A press has a cross beam that ties its two columns behind a swinging platen. This part carries the beam's right end.

- It stands on the level top of a column: rectangular tube 150 wide, 250 deep, wall 16.
- The beam is a 120 square tube. Its axis lies 393 behind the column's centre and 474 above its top, and it butts against the part's inner side. The beam's sides are turned back by 38°.
- Load: half the beam, about 37 kg, and knocks during assembly.
- Two cables, 13 and 10 thick, climb inside the column and must come out on the inner side close to the beam, through a rubber grommet.
- Ten a year.

A straight leaning tube reaches the beam with one slanted cut and one weld at its foot; an upright with a bracket would need more of both. The lean follows the beam's own 38°.

I saw it from S355 tube 150 x 200 x 10. The width matches the column, so the sides are flush. The depth suits the cut: 200 / cos 38° = 254, which covers the column's 250 almost exactly. The load is small, so a 10 mm wall is ample beside the column's 16.

The tube is 690 long on its centre line. That carries it 15 past the beam's upper edge, enough for the weld there. Its upper end is square, for a plain cap.

The cables leave by a 32 mm hole in the inner wall, 595 up and 62 forward of the centre line, beside the beam. The grommet leaves 26 free, and the two cables need 23.

The hole is too close to the beam for a weld all round. Its edge is 4 from the beam's front side, and the grommet's flange, 38 across, only 1, so a bead there would keep the grommet off the wall. Leave 40 mm of that seam unwelded, centred on the hole; the rest carries the 37 kg with ease. The program notes this gap at the hole's size.

CAD program (FreeCAD, mm):

```python
"""Column head right. The origin is the middle of the column's top; z runs up the tube's centre line, which leans back by 38 degrees once fitted."""

import FreeCAD as App
import Part
from FreeCAD import Vector

HEAD_TUBE = (150, 200, 10, 20)
CRANK = 38
HEAD_L = 690
HEAD_CABLE_AT = (-62, 595)
HEAD_HOLE = 32  # beside it, 40 of the beam's front seam stay unwelded, centred on the hole, so that the grommet can seat


def pad(w, h, z0, z1, r):
    box = Part.makeBox(w, h, z1 - z0, Vector(-w / 2, -h / 2, z0))
    upright = [e for e in box.Edges if e.BoundBox.ZLength > 1]
    return box.makeFillet(r, upright)


def hollow_section(tube, z0, z1):
    w, h, wall, r = tube
    return pad(w, h, z0, z1, r).cut(pad(w - 2 * wall, h - 2 * wall, z0, z1, r - wall))


s = 1

part = hollow_section(HEAD_TUBE, -HEAD_TUBE[1], HEAD_L)

size = 3 * HEAD_TUBE[1]
below = Part.makeBox(size, size, size, Vector(-size / 2, -size / 2, -size))
below.rotate(Vector(0, 0, 0), Vector(1, 0, 0), CRANK)
part = part.cut(below)

cable_hole = Part.makeCylinder(
    HEAD_HOLE / 2, HEAD_TUBE[2] + 2, Vector(-s * HEAD_TUBE[0] / 2, *HEAD_CABLE_AT), Vector(s, 0, 0)
)
part = part.cut(cable_hole)

result = part
Part.show(result)
```
